An air pump in a lab instrument moves its air with this flexible wall.
- Rim: held in a recess 18.5 mm across and 0.95 mm deep, with 16 mm openings on both sides.
- Centre: held between two 8 mm pads that close to 0.95 mm, round a 3.6 mm spigot.
- Motion: the centre moves 0.8 mm either way from the rim's plane and rocks up to 4°, at about 2,800 strokes a minute.
- Pressure: up to 0.3 bar either way, airtight at rim and centre.
- Air at 10 to 35 °C.
- 30,000 pieces a year.

Only 4 mm of free width lies between pads and rim, and it must flex about 2,800 times a minute. I compression-mould it in silicone with a web 0.55 mm thick and a fold 0.8 mm high. Measured along the fold the web is about 4.25 mm, while the straight distance at either end of the stroke is 3.9 mm. So the web rolls and is never pulled taut, and it follows the rocking too.

Rim and hub are thickened to 1.1 mm. Clamped to 0.95 mm they are squeezed by 14%, which seals them without glue. The outside is 18 mm in an 18.5 mm recess, so the squeezed rubber has somewhere to go. The hub's bead stops short of the pads' edge for the same reason. The mould parts through the rim.

The part in OpenSCAD (millimetres):

```openscad
// Diaphragm. Moulded at mid-stroke, with a fold between hub and rim. Both beads leave room in their clamps.

$fn = 96;

CHAMBER_D = 16;
RUBBER_D = 18;
PAD_D = 8;
WEB = 0.55;
FOLD = 0.8;
BEAD = 1.1;
BORE_R = 1.8;
ARC_STEPS = 32;

hub = PAD_D / 2 + 0.1;
rim = CHAMBER_D / 2 - 0.1;

// Arc of the fold, from hub to rim, at height w off the web's middle
function fold(w) =
    let (
        c = (rim - hub) / 2 + w / 3,
        r = (c * c + FOLD * FOLD) / (2 * FOLD),
        a = asin(c / r)
    )
    [for (i = [0 : ARC_STEPS])
        let (t = a * (2 * i / ARC_STEPS - 1))
        [(hub + rim) / 2 + r * sin(t), w + FOLD - r + r * cos(t)]];

// One face of the diaphragm, from bore to outer edge
function side(w, b) = concat(
    [[BORE_R, b], [hub - 1, b], [hub - 0.6, w]],
    fold(w),
    [[rim + 0.35, b], [RUBBER_D / 2, b]]
);

function reversed(p) = [for (i = [len(p) - 1 : -1 : 0]) p[i]];

module diaphragm() {
    rotate_extrude()
        polygon(concat(
            side(WEB / 2, BEAD / 2),
            reversed(side(-WEB / 2, -BEAD / 2))
        ));
}

diaphragm();
```
